Design the screw lid for the wide neck of a 10 L laboratory vessel. It seals for carrying, and is turned back half a turn to let air in. Heights are measured down from the neck's rim.

- Rim: flat, 66 mm bore, 71 mm outside.
- Neck thread: 89 × 6.35 mm, one start, from 32 to 55 mm down.
- A ledge 112 mm across lies 61.5 mm down. The lid must not touch it before it seals.
- Sealing ring: soft, flat, 3 mm thick, 59.8 mm bore and 81.8 mm outside. It is to be squeezed by 0.5 mm and must stay in the lid when the lid comes off.
- Wet hands tighten it to 6.5 N m.
- It meets water, media, ethanol and bleach, and steam at 121 °C when off the neck.
- Quantity: 20,000 a year.

Polypropylene stands the steam and the cleaning agents. I injection mould the lid with an unscrewing core for the thread.

The roof sits 2.5 mm above the rim when the ring is squeezed. The skirt then ends 57.5 mm down, 4 mm clear of the ledge, so only the ring stops the lid. The ring is stretched 1.2 mm over a 61 mm hub under the roof. Its edge snaps 0.9 mm behind a bead in the crown, so it stays when the lid is lifted. The bead is ramped, so that it strips off the core.

Skirt, crown and roof are near 3 mm thick. The crown narrows to 88 mm, since no thread lies inside it. At 6.5 N m the hand must pass about 130 N at the rim, so 24 tapered ribs give wet fingers a hold. They stand on a 100 mm band at the foot, where the mould parts. Six pairs of pegs stand on top.

The model, in FreeCAD:

```python
"""Cap. Heights run up from its lower edge, which lies 57.5 mm below the neck's rim when the ring is squeezed."""

import FreeCAD as App
import Part
from FreeCAD import Vector
from math import radians, sin, tan

DRAFT = 1  # degrees
NECK_THREAD = 89
CAP_H, CROWN_D, DISH_D, DISH_DEEP = 64, 88, 81, 1
SKIRT_D, SKIRT_H, RIM_D, RIM_H = 94.5, 45, 100, 4
RIBS, RIB_W, RIB_ANGLE = 24, 4.5, 5
PEG_PAIRS, PEG_CIRCLE, PEG_SPREAD, PEG_ANGLE, PEG_D, PEG_H = 6, 76, 14.5, 42, 3.5, 6
CAP_WALL, CAP_LEAD = 3, 6  # wall, and the plain mouth below the thread
HUB_D, HUB_H, HUB_WALL, CROWN_BEAD = 61, 5, 1.6, 1  # the gasket is stretched on a hub under the roof, and its edge snaps behind a bead
GASKET_T = 3
GASKET_R = 0.5
ROOF = CAP_H - DISH_DEEP - CAP_WALL
CROWN_BORE = CROWN_D - 2 * CAP_WALL


def lean(length, angle=DRAFT):
    return length * tan(radians(angle))


def profile(points):
    """Face in the XZ plane through (x, z) points; a third number rounds that corner."""
    corners = [Vector(p[0], 0, p[1]) for p in points]
    edges, last = [], corners[0]
    for i in range(1, len(points)):
        corner = corners[i]
        if len(points[i]) == 2:
            edges.append(Part.makeLine(last, corner))
            last = corner
            continue
        radius = points[i][2]
        back = (corners[i - 1] - corner).normalize()
        ahead = (corners[i + 1] - corner).normalize()
        half_angle = back.getAngle(ahead) / 2
        start = corner + back * (radius / tan(half_angle))
        end = corner + ahead * (radius / tan(half_angle))
        middle = corner + (back + ahead).normalize() * (radius / sin(half_angle) - radius)
        edges.append(Part.makeLine(last, start))
        edges.append(Part.Arc(start, middle, end).toShape())
        last = end
    edges.append(Part.makeLine(last, corners[0]))
    return Part.Face(Part.Wire(edges))


def post(bottom_radius, top_radius, height, rounding):
    """Upright cone with a rounded top edge."""
    cone = Part.makeCone(bottom_radius, top_radius, height)
    return cone.makeFillet(rounding, [e for e in cone.Edges if e.CenterOfMass.z > height - 0.01])


def polar(shape, radius, z, count, start_angle):
    """Copies of a shape, evenly spaced on a circle at height z."""
    first = shape.translated(Vector(radius, 0, z))
    return [first.rotated(Vector(0, 0, 0), Vector(0, 0, 1), start_angle + i * 360 / count) for i in range(count)]


bore, step, crown_lean = NECK_THREAD / 2, SKIRT_H - CAP_WALL, lean(CAP_H - SKIRT_H) / 2
hub = HUB_D / 2
rib = post(RIB_W / 2, RIB_W / 2 - lean(SKIRT_H - RIM_H, DRAFT / 2), SKIRT_H - RIM_H - 1, 1.2)
half = profile([
    (bore + 0.8, 0),
    (RIM_D / 2, 0),
    (RIM_D / 2 - lean(RIM_H), RIM_H),
    (SKIRT_D / 2 + lean(SKIRT_H - RIM_H, DRAFT / 2), RIM_H),
    (SKIRT_D / 2, SKIRT_H - 0.5),
    (CROWN_D / 2 + crown_lean, SKIRT_H, 0.8),
    (CROWN_D / 2 - crown_lean, CAP_H, 1.5),
    (DISH_D / 2 + DISH_DEEP, CAP_H),
    (DISH_D / 2, CAP_H - DISH_DEEP),
    (0, CAP_H - DISH_DEEP),
    (0, ROOF),
    (hub - HUB_WALL, ROOF),
    (hub - HUB_WALL + lean(HUB_H), ROOF - HUB_H),
    (hub - 0.5, ROOF - HUB_H),
    (hub, ROOF - GASKET_T),
    (hub, ROOF),
    (CROWN_BORE / 2, ROOF, GASKET_R),
    (CROWN_BORE / 2, ROOF - GASKET_T + 0.2),
    (CROWN_BORE / 2 - CROWN_BEAD, ROOF - GASKET_T - 0.4),
    (CROWN_BORE / 2 - CROWN_BEAD, ROOF - GASKET_T - 0.8),
    (CROWN_BORE / 2, ROOF - GASKET_T - 3),
    (CROWN_BORE / 2 + 0.5, step + 1),
    (bore, step - 0.5, 1.5),
    (bore, CAP_LEAD),
    (bore + 0.5, CAP_LEAD - 0.5),
])
cap = half.revolve(Vector(0, 0, 0), Vector(0, 0, 1), 360)
# grip ribs
ribs = polar(rib, (RIM_D - RIB_W) / 2 - 0.3, RIM_H, RIBS, RIB_ANGLE)
# pairs of pegs on the crown
peg = post(PEG_D / 2, PEG_D / 2 - lean(PEG_H, 3 * DRAFT), PEG_H + DISH_DEEP, 1)
pegs = []
for side in (-1, 1):
    pegs += polar(peg, PEG_CIRCLE / 2, CAP_H - DISH_DEEP, PEG_PAIRS, PEG_ANGLE + side * PEG_SPREAD / 2)

result = cap.multiFuse(ribs + pegs).removeSplitter()
Part.show(result)
```
